A robot's spring balancer swings between two fixed iron cheeks, on one pin at each side. Please design that pin; 6,000 are needed a year.

Distances run inward from the cheek's machined outer face:
- Cheek: 0 to 38, bored 40.03. The machined face is 94 mm across.
- Balancer case: starts at 42. A seal for a 40 mm pin lies just inside it.
- Drawn-cup needle bearing, 40 × 47 × 20, without an inner ring: 47 to 67.
- Thrust washer, 26 inside and 44 outside: starts at 67. The pins' ends keep the case central between the cheeks.

The balancer pulls with up to 29 kN, shared by the two pins, and swings through about 38°. The pin mustn't turn in the cheek. It goes in from outside once the balancer is in place. Dealers grease the bearing from outside, and nothing may stick out to be knocked off.

The needles run straight on the pin, so its surface must be as hard as a bearing ring. I turn it from 16MnCr5, case-harden the journal and grind it to just under 40 mm.

Each pin carries 14.5 kN at the middle of its bearing, 19 mm beyond the cheek. That is 276 N m, and 276,000 / 6,280 = 44 MPa in bending, so the size set by the bearing is ample.

The journal is 66.8 long and ends 0.2 mm short of the thrust washer. A 92 mm flange, 10 thick, bears on the cheek, and four M6 screws on a 68 mm circle stop it from turning. Their heads are sunk.

A 5 mm hole runs through the pin and lets grease out at its inner end, beside the bearing. The M6 thread for the nipple starts at the bottom of an 18 mm recess, 12 deep, so the nipple stays below the flange's face and a grease gun still reaches it.

The part in build123d (millimetres):

```python
"""Trunnion pin. The cheek's machined face is z = 0 and +z points outward, so the brief's inward distances are negative here."""

import math
from collections import namedtuple
from build123d import *

STOCK = 3  # machining allowance on castings
RACE_PLAY = 0.01
CAST_GAP = 4  # between a cast face and what moves past it
UP = Plane.XY
CENTRE = [(0, 0)]


def polar(radius, angle, about=(0, 0)):
    return about[0] + radius * math.cos(math.radians(angle)), about[1] + radius * math.sin(math.radians(angle))


def ring(pcd, count, first=0):
    return [polar(pcd / 2, first + 360 * k / count) for k in range(count)]


def rect(u0, u1, v0, v1, radius=0):
    return [(u0, v0, radius), (u1, v0, radius), (u1, v1, radius), (u0, v1, radius)]


def at(plane, point=(0, 0), height=0, turn=0, way=1):
    """The plane moved to a point and height, turned about its normal, and looking the same way or back."""
    u, v = polar(1, turn)
    return Plane(plane.from_local_coords((*point, height)), plane.x_dir * u + plane.y_dir * v, plane.z_dir * way)


Cut = namedtuple("Cut", "kind plane points d start end core through island pointed outline", defaults=(0, False, 0, False, None))
LEAD_IN = 0.8
EDGE_BREAK = 0.5
CLEARANCE = {4: 4.5, 6: 6.6, 8: 9, 10: 11, 12: 13.5, 16: 17.5, 20: 24}
HK4020 = (40, 47, 20)
CHEEK_T = 40
PIN_D, PIN_FLANGE, PIN_FLANGE_T, PIN_SCREWS = 40, 92, 10, ring(68, 4, 45)
CUP_SUNK = 5


def pin_profile(length):
    r, rim = (PIN_D - RACE_PLAY) / 2, PIN_FLANGE / 2
    return [(0, -length), (r - 1, -length), (r, 2 - length), (r, 0), (rim - EDGE_BREAK, 0), (rim, EDGE_BREAK), (rim, PIN_FLANGE_T - 1), (rim - 1, PIN_FLANGE_T), (0, PIN_FLANGE_T)]


TRUNNION_PIN = pin_profile(CHEEK_T - 2 + CAST_GAP + CUP_SUNK + HK4020[2] - 0.2)
NIPPLE_SEAT = PIN_FLANGE_T - 12
PIN_CUTS = {
    "screw heads": Cut("spot", UP, PIN_SCREWS, 11, PIN_FLANGE_T, 4),
    "screw holes": Cut("drill", UP, PIN_SCREWS, CLEARANCE[6], 4, 0, through=True),
    "nipple seat": Cut("spot", UP, CENTRE, 18, PIN_FLANGE_T, NIPPLE_SEAT),
}
NIPPLE_THREAD = {"nipple thread": Cut("tap", UP, CENTRE, 6, NIPPLE_SEAT, NIPPLE_SEAT - 8)}
TRUNNION_PIN_WAYS = {"grease way": Cut("drill", UP, CENTRE, 5, NIPPLE_SEAT, TRUNNION_PIN[0][1], through=True), **NIPPLE_THREAD}


def fillet_points(points):
    """For each corner (u, v, radius): the corner itself, or the start, middle and end of its arc."""
    out = []
    for before, here, after in zip(points[-1:] + points[:-1], points, points[1:] + points[:1]):
        corner, radius = Vector(*here[:2]), here[2] if len(here) > 2 else 0
        if not radius:
            out.append([corner])
            continue
        a, b = (Vector(*before[:2]) - corner).normalized(), (Vector(*after[:2]) - corner).normalized()
        half = math.acos(a.dot(b)) / 2
        out.append([corner + a * (radius / math.tan(half)), corner + (a + b).normalized() * (radius / math.sin(half) - radius), corner + b * (radius / math.tan(half))])
    return out


def outline(points):
    """A sketch face through the points, with their corner radii."""
    bends = fillet_points(points)
    with BuildSketch() as sketch:
        with BuildLine():
            for here, after in zip(bends, bends[1:] + bends[:1]):
                if len(here) == 3:
                    ThreePointArc(*here)
                Line(here[-1], after[0])
        make_face()
    return sketch.face()


def slot_outline(first, second, width):
    """A sketch face with round ends about two points."""
    with BuildSketch() as sketch:
        SlotCenterPoint((Vector(first) + Vector(second)) / 2, second, width)
    return sketch.face()


def turned(profile, plane=UP):
    """A profile (radius, height, corner radius) revolved about the plane's normal."""
    with BuildPart() as part:
        revolve(Plane(plane.origin, plane.x_dir, -plane.y_dir) * outline(profile), Axis(plane.origin, plane.z_dir))
    return part.part


def slab(sketch, plane, start, end, draft=0, edge=0, first_edge=0):
    """A sketch extruded from start to end, with draft, and with its last and first edges rounded."""
    face = outline(sketch) if isinstance(sketch, list) else sketch
    way = plane.z_dir * (1 if end > start else -1)
    with BuildPart() as part:
        face = plane.offset(start) * face
        extrude(face if face.normal_at().dot(way) > 0 else -face, abs(end - start), taper=draft)
        for radius, index in ((edge, -1), (first_edge, 0)):
            if radius:
                fillet(part.faces().sort_by(Axis(plane.origin, way))[index].outer_wire().edges(), radius)
    return part.part


def remove(*solids):
    add(list(solids), mode=Mode.SUBTRACT)


def cut_rooms(cut):
    """What a cut takes away, at each of its points."""
    r, lead = cut.d / 2, math.copysign(LEAD_IN, cut.end - cut.start)
    seat = [(cut.island / 2, cut.start), (r + LEAD_IN, cut.start), (r, cut.start + lead), (r, cut.end), (cut.island / 2, cut.end)]
    if cut.kind == "slot":
        return [slab(slot_outline(*cut.points, cut.d), cut.plane, cut.start, cut.end)]
    if cut.kind == "pad":
        room = slab(rect(-r, r, -r, r, 10), UP, cut.start, cut.end)
    elif cut.kind == "cove":
        room = turned([(cut.core / 2, cut.start), (cut.core / 2, cut.end, STOCK), (r, cut.end), (r, cut.start)])
    elif cut.kind == "rim":
        reach, foot = r + 2 * EDGE_BREAK, cut.start + 3 * (cut.end - cut.start)
        if cut.outline:
            rim = Face(outline(cut.outline).wire().offset_2d(2 * EDGE_BREAK))
            room = slab(rim, UP, foot, cut.start) - slab(rim, UP, foot, cut.start, 45)
        else:
            room = turned([(r - EDGE_BREAK, cut.start), (reach, cut.start), (reach, foot)])
    elif cut.pointed:
        room = turned([(0, cut.start), (r, cut.start), (r, cut.end), (0, cut.end + math.copysign(0.6 * r, lead))])
    else:
        room = turned(seat if cut.kind == "seat" else rect(cut.core / 2, r, cut.start, cut.end))
    return [at(cut.plane, p).location * room for p in cut.points]


def machine(cuts):
    """Cuts the listed faces, seats and holes into the part being built."""
    for kinds in (("face", "cove", "pad", "slot"), ("seat", "spot", "groove", "rim"), ("drill", "tap", "ream")):
        rooms = [room for cut in cuts.values() if cut.kind in kinds for room in cut_rooms(cut)]
        if rooms:
            remove(*rooms)


blank = turned(TRUNNION_PIN)
cuts = PIN_CUTS | TRUNNION_PIN_WAYS

with BuildPart() as part:
    add(blank)
    machine(cuts)

result = part.part
```
